This is the fixed bed of a short screw-driven axis. It lies on a flat machine bed in dry indoor air; 300 a year. Datums: underside, centreline, near end.

- Two steel rails, 15 mm wide and 313 mm long, sit on top at ±45, flush with the near end. M4 screws at 18, 78, 138, 198 and 258 each pull 3,750 N and end 6.3 mm below the seat.
- Loose nuts: 16 x 16 x 4.6 mm, far edges bevelled 3.4 mm, neck 7.4 mm wide and 1.6 mm high.
- They also take M6 host screws below at ±15 and ±45, and M4 switch screws in both sides at height 15, anywhere lengthwise.
- End plates: four M8 screws per end at ±15 and ±45, height 15, reaching 16 mm in.
- Load: 720 N down on any 39 mm of rail.
- Limits: 350 x 140 x 37 mm, 1.3 kg.

Nuts that can sit anywhere along three faces call for continuous T-slots, and an extruded section has them without milling. I use 6063-T6 bar, 120 x 30 mm, sawn to 316 mm so that the far end plate clears the rail by 3 mm, then anodised.

The slot mouth is 8 mm, which gives the nut's neck 0.3 mm a side. Behind 2.2 mm lips the slot widens to 16.5 mm for the 16 mm nut. Its 9 mm depth clears the rail screws' tips by 2.7 mm.

The four cores are extruded at 6.8 mm, the tapping size for M8, so each end needs only a 9.5 mm countersink and 20 mm of thread.

A solid bar would weigh 3.1 kg. Three closed cavities, the slots, the cores and small corner holes bring it to 0.96 kg. The wall between a rail slot and the next cavity is 1.75 mm. With half the 720 N at the lip's edge, 4.7 mm away, it sees about 90 MPa, against a yield of about 170 MPa.

The model, in CadQuery:

```python
"""Extrusion."""

import cadquery as cq

LENGTH, WIDTH, HEIGHT = 316, 120, 30
CELL = 30
CORES = [(k - 1.5) * CELL for k in range(4)]
OUTER_R, DIE_R = 2, 0.4
SLOT_MOUTH, SLOT_WIDTH, SLOT_FLOOR = 8, 16.5, 9.4
SLOT_DEPTH, SLOT_LIP = 9, 2.2
SKIN, CAVITY_NECK = 2, 10
CORNER_HOLE, CORNER_INSET = 4.2, 3.5
CORE_BORE, CORE_THREAD, CORE_SINK = 6.8, 8, 9.5
CORE_THREAD_DEPTH = 20  # for the end plates' M8 screws
OUTER_CORNERS = "((<Y or >Y) and (<Z or >Z))"


def both_sides(half):
    """A closed outline from its half on +Y."""
    return [*half, *((-y, z) for y, z in reversed(half)), half[0]]


def place(y, z, angle):
    return cq.Location(cq.Vector(y, z, 0), cq.Vector(0, 0, 1), angle)


def extrusion_section():
    flare = (SLOT_WIDTH - SLOT_FLOOR) / 2
    slot = both_sides([(SLOT_FLOOR / 2, -SLOT_DEPTH), (SLOT_WIDTH / 2, flare - SLOT_DEPTH), (SLOT_WIDTH / 2, -SLOT_LIP),
                       (SLOT_MOUTH / 2, -SLOT_LIP), (SLOT_MOUTH / 2, 0)])
    belly = (CELL - (HEIGHT - 2 * SLOT_DEPTH)) / 2
    quarter = [(belly, SLOT_FLOOR / 2), (CAVITY_NECK / 2, SLOT_FLOOR / 2 + belly - CAVITY_NECK / 2), (CAVITY_NECK / 2, HEIGHT / 2 - SKIN)]
    cavity = both_sides([*((y, -z) for y, z in reversed(quarter)), *quarter])
    slots = [*(place(y, HEIGHT, 0) for y in CORES), *(place(y, 0, 180) for y in CORES),
             place(WIDTH / 2, HEIGHT / 2, -90), place(-WIDTH / 2, HEIGHT / 2, 90)]
    return (
        cq.Sketch()
        .push([(0, HEIGHT / 2)])
        .rect(WIDTH, HEIGHT)
        .push(slots)
        .polygon(slot, mode="s")
        .push([(y + CELL / 2, HEIGHT / 2) for y in CORES[:-1]])
        .polygon(cavity, mode="s")
        .reset()
    )


core_points = [(y, 0) for y in CORES]

extrusion = (
    cq.Workplane("YZ")
    .placeSketch(extrusion_section())
    .extrude(LENGTH)
    .edges(f"|X and (not {OUTER_CORNERS})")
    .fillet(DIE_R)
    .edges(f"|X and {OUTER_CORNERS}")
    .fillet(OUTER_R)
)

extrusion = (
    extrusion.faces(">X")
    .workplane(origin=(LENGTH, 0, HEIGHT / 2))
    .pushPoints(core_points)
    .hole(CORE_BORE)
    .rarray(WIDTH - 2 * CORNER_INSET, HEIGHT - 2 * CORNER_INSET, 2, 2)
    .hole(CORNER_HOLE)
    .pushPoints(core_points)
    .cskHole(CORE_THREAD, CORE_SINK, 90, depth=CORE_THREAD_DEPTH)
    .faces("<X")
    .workplane(origin=(0, 0, HEIGHT / 2))
    .pushPoints(core_points)
    .cskHole(CORE_THREAD, CORE_SINK, 90, depth=CORE_THREAD_DEPTH)
)

result = extrusion
```
